Holds a plug-in memory board in its socket, and lifts it out when a finger pushes the latch outward. Two per card, 200,000 a year.

- Datum: pivot axis; X toward the memory board, Y up, Z from the board's middle plane.
- Socket tower: slot 3.2 wide; pivot holes 1.8 in diameter, reached through a channel 5.2 across. Detent pockets 1.2 in diameter and 0.25 deep in both slot walls at (−0.6, 3.8).
- A sloping roof from (3.4, −1.3) to (5.6, 0) stops the opened latch at 30°. The pocket's floor is at Y −8.3.
- The tower's cheeks end at Y 5.0. Beside the memory board its guide, from X 2.3 to 5.6, rises to Y 6.4; the closed latch's nose rests on it.
- Memory board, 1.0 thick: lower edge at Y −2.6, side at X 3.95. A notch in that side runs from Y 6.0 to 9.7, floor at X 5.65; above it the board reaches X −0.3 at one end and stays cut back at the other.
- Lift wanted: at least 2 mm.
- Finger force: up to 30 N.
- It passes a 260 °C soldering oven in the socket.

The soldering oven settles the material: PPS with 40% glass stays solid at 260 °C, where acetal would melt. The latch is moulded flat, parted in its middle plane, so the pivots lie along the pull.

The lever is 3 mm thick in the 3.2 mm slot. Stub pivots, 1.6 mm in diameter and 5.8 mm over their ends, snap past the 5.2 mm channel; ramps on the leading side ease them in and square backs keep them there.

A round nose reaches X 5.4 and sits 0.4 mm above the notch's lower shoulder. The foot reaches X 5.6 under the board's edge, and at 30° it has lifted it 2.9 mm. Bumps 0.25 mm high click into the detent pockets.

The head widens to 6 mm and has four ribs for the finger. At 30 N on its top, the foot's tip pushes with 57 N. The pivot stubs are weakest, at up to 68 MPa against the stop, which PPS bears.

CAD program (FreeCAD, mm):

```python
"""Latch."""

import math

import FreeCAD as App
import Part
from FreeCAD import Vector

DRAFT = 1
PIVOT_D = 1.6
PIVOT_L = 5.8
PIVOT_SNAP = 0.3
LATCH_T = 3
LATCH_HEAD_T = 6
NOSE_AT, NOSE_R = (4.4, 7.4), 1  # latch sizes count from its pivot
HEAD_Y, HEAD_BACK, HEAD_TOP, NECK_X = 5.4, -3.5, 10.7, 2.1
GRIP_RIBS, GRIP_STEP = 4, 0.6
TOE_X, TOE_Y, TOE_T, HEEL_Y = 5.6, -2.8, 1.3, -6.6  # ejecting foot
DETENT_AT, DETENT_R, DETENT_H = (-0.6, 3.8), 0.9, 0.25

Z = Vector(0, 0, 1)


def rounded(corners):
    """A face through the corners (x, y) or (x, y, radius)."""
    points = [Vector(corner[0], corner[1], 0) for corner in corners]
    edges, ends = [], []
    for i, corner in enumerate(corners):
        point = points[i]
        to_last = (points[i - 1] - point).normalize()
        to_next = (points[(i + 1) % len(points)] - point).normalize()
        radius = corner[2] if len(corner) == 3 else 0
        half = to_last.getAngle(to_next) / 2
        start = point + to_last * (radius / math.tan(half))
        end = point + to_next * (radius / math.tan(half))
        if radius:
            middle = point + (to_last + to_next).normalize() * (radius / math.sin(half) - radius)
            edges.append(Part.Arc(start, middle, end).toShape())
        ends.append((start, end))
    for i in range(len(ends)):
        edges.append(Part.makeLine(ends[i - 1][1], ends[i][0]))
    return Part.Face(Part.Wire(Part.sortEdges(edges)[0]))


def drafted(base, points, center, height, draft):
    """A block on the base face, narrowing upwards; the points run counterclockwise, a half round about center closes them."""
    inset = height * math.tan(math.radians(draft))
    up = Z * height
    inward = [Z.cross(b - a).normalize() * inset for a, b in zip(points, points[1:])]
    sides = []
    start = points[0] + up + inward[0]
    for i, corner in enumerate(points[1:-1]):
        before, after = inward[i], inward[i + 1]
        if before.cross(after).z > 0:
            end = corner + up + (before + after) * (inset ** 2 / (inset ** 2 + before.dot(after)))
            next_start = end
        else:
            end = corner + up + before
            next_start = corner + up + after
        sides.append(Part.Face(Part.makePolygon([points[i], corner, end, start, points[i]])))
        if before.cross(after).z < 0:
            # an inner corner opens into a cone
            angle = math.degrees(after.getAngle(before))
            sides.append(Part.makeLine(corner, next_start).revolve(corner, Z, angle))
        start = next_start
    end = points[-1] + up + inward[-1]
    sides.append(Part.Face(Part.makePolygon([points[-2], points[-1], end, start, points[-2]])))
    sides.append(Part.makeLine(points[-1], end).revolve(center, Z, 180))

    top_z = points[0].z + height
    rim = [edge for side in sides for edge in side.Edges
           if all(abs(vertex.Z - top_z) < 1e-6 for vertex in edge.Vertexes)]
    top = Part.Face(Part.Wire(Part.sortEdges(rim)[0]))
    return Part.Solid(Part.Shell([base, top] + sides))


nose_y0, nose_y1 = NOSE_AT[1] - NOSE_R, NOSE_AT[1] + NOSE_R
grip = [(HEAD_BACK + 0.8 + GRIP_STEP * (rib + dx), HEAD_TOP - (HEAD_TOP - nose_y1) * (rib + dy) / GRIP_RIBS)
        for rib in range(GRIP_RIBS) for dx, dy in ((0, 0), (0.2, 1))]

# lever with the ejecting foot
lever = rounded([(TOE_X, TOE_Y, 0.3), (NECK_X, TOE_Y, 0.4), (NECK_X, HEAD_Y), (HEAD_BACK, HEAD_Y), (HEAD_BACK, 4, 1.5),
                 (-2.8, 3, 1.5), (-2.8, -1, 2), (0.5, HEEL_Y, 2), (TOE_X, TOE_Y - TOE_T, 0.5)])
lever = lever.translated(Vector(0, 0, -LATCH_T / 2)).extrude(Vector(0, 0, LATCH_T))

# ribbed finger pad and nose
outline = [Vector(x, y, LATCH_T / 2) for x, y in [
    (NOSE_AT[0], nose_y1), *grip[::-1], (HEAD_BACK, HEAD_TOP),
    (HEAD_BACK, HEAD_Y), (NECK_X, HEAD_Y), (NECK_X, nose_y0), (NOSE_AT[0], nose_y0)]]
nose = Part.Arc(outline[-1], Vector(NOSE_AT[0] + NOSE_R, NOSE_AT[1], LATCH_T / 2), outline[0]).toShape()
head_face = Part.Face(Part.Wire([Part.makePolygon(outline), nose]))
head = head_face.extrude(Vector(0, 0, -LATCH_T))
head_side = drafted(head_face, outline, Vector(NOSE_AT[0], NOSE_AT[1], LATCH_T / 2),
                    (LATCH_HEAD_T - LATCH_T) / 2, DRAFT)

# each pivot has a ramp on the side that goes in first, and a square back
pivot = Part.makeCylinder(PIVOT_D / 2, PIVOT_L, Vector(0, 0, -PIVOT_L / 2))
for side in (-1, 1):
    ramp = Part.makePolygon([
        Vector(0, -PIVOT_D, side * PIVOT_L / 2),
        Vector(PIVOT_D, -PIVOT_D, side * (PIVOT_L / 2 - 2 * PIVOT_SNAP)),
        Vector(PIVOT_D, -PIVOT_D, side * PIVOT_L / 2),
        Vector(0, -PIVOT_D, side * PIVOT_L / 2),
    ])
    pivot = pivot.cut(Part.Face(ramp).extrude(Vector(0, 2 * PIVOT_D, 0)))

latch = lever.multiFuse([head, head_side, head_side.mirror(Vector(0, 0, 0), Z), pivot])
for side in (-1, 1):
    detent = Part.makeSphere(DETENT_R, Vector(*DETENT_AT, side * (LATCH_T / 2 + DETENT_H - DETENT_R)))
    latch = latch.fuse(detent)

result = latch.removeSplitter()
Part.show(result)
```
